- Keeps a toothed belt from running off the lower end of its pulley, in the tip of a robot arm.
- Pulley: aluminium, teeth 56.16 mm across the tips. Below the teeth it has a plain spigot, Ø49 and 4 mm long. The belt's back stands 1.6 mm above the tips.
- Around it: a fixed housing with a 62 mm bore.
- Below it: fixed screw heads, 6.75 mm under the end of the teeth.
- It turns with the pulley at up to 313 rpm, in both directions, and carries only the belt's light side push.
- It must stay on for the robot's life, with no loose fastener above the bearing.
- Dry workshop, 500 a year.

There is no room for screws, and none are wanted over a bearing, so the flange is a ring pressed on the spigot. It is turned and parted from 6061-T6 bar and anodised.

Its bore is 48.92 mm, 0.08 under the spigot. That stretches the ring by 0.16%, at most about 115 MPa, well within the alloy's strength. A thin disc alone would have little grip, so a hub of Ø54 uses the spigot's full 4 mm. A 0.3 mm lead-in starts the press.

The guiding rim is 1.25 mm thick and 60.16 mm across. It stands 2 mm above the tooth tips, more than the belt's 1.6 mm back, and still clears the housing by 0.9 mm. The hub ends 2.75 mm above the screw heads.

CAD program (FreeCAD, mm):

```python
"""Roll pulley flange."""

import math
import FreeCAD as App
import Part
from FreeCAD import Vector

BELT_PITCH, PITCH_LINE = 5, 0.57
ROLL_BIG = 36
GUIDE_T, GUIDE_OVER = 1.25, 2  # the rim's thickness, and its height over the tooth tips
SPIGOT_D, SPIGOT_L, SPIGOT_PRESS, GUIDE_HUB_D = 49, 4, 0.08, 54  # the pulley's spigot, how much the bore is under it, and the ring's hub


def section(*outline):
    """A half section (radius, height) to revolve about z."""
    points = [Vector(r, 0, z) for r, z in outline]
    return Part.Face(Part.makePolygon(points + points[:1]))


def pitch_r(teeth):
    return teeth * BELT_PITCH / (2 * math.pi)


def tip_r(teeth):
    return round(pitch_r(teeth) - PITCH_LINE, 2)


PILOT_LEAD = 0.3


def pulley_flange_section():
    """z = 0 lies on the teeth's end."""
    bore, hub, guide = (SPIGOT_D - SPIGOT_PRESS) / 2, GUIDE_HUB_D / 2, tip_r(ROLL_BIG) + GUIDE_OVER
    return [(hub, -SPIGOT_L), (hub, -GUIDE_T), (guide, -GUIDE_T), (guide, 0)], [(bore + PILOT_LEAD, 0), (bore, -PILOT_LEAD), (bore, -SPIGOT_L)]


outside, inside = pulley_flange_section()
result = section(*outside, *inside).revolve(Vector(0, 0, 0), Vector(0, 0, 1), 360)
Part.show(result)
```
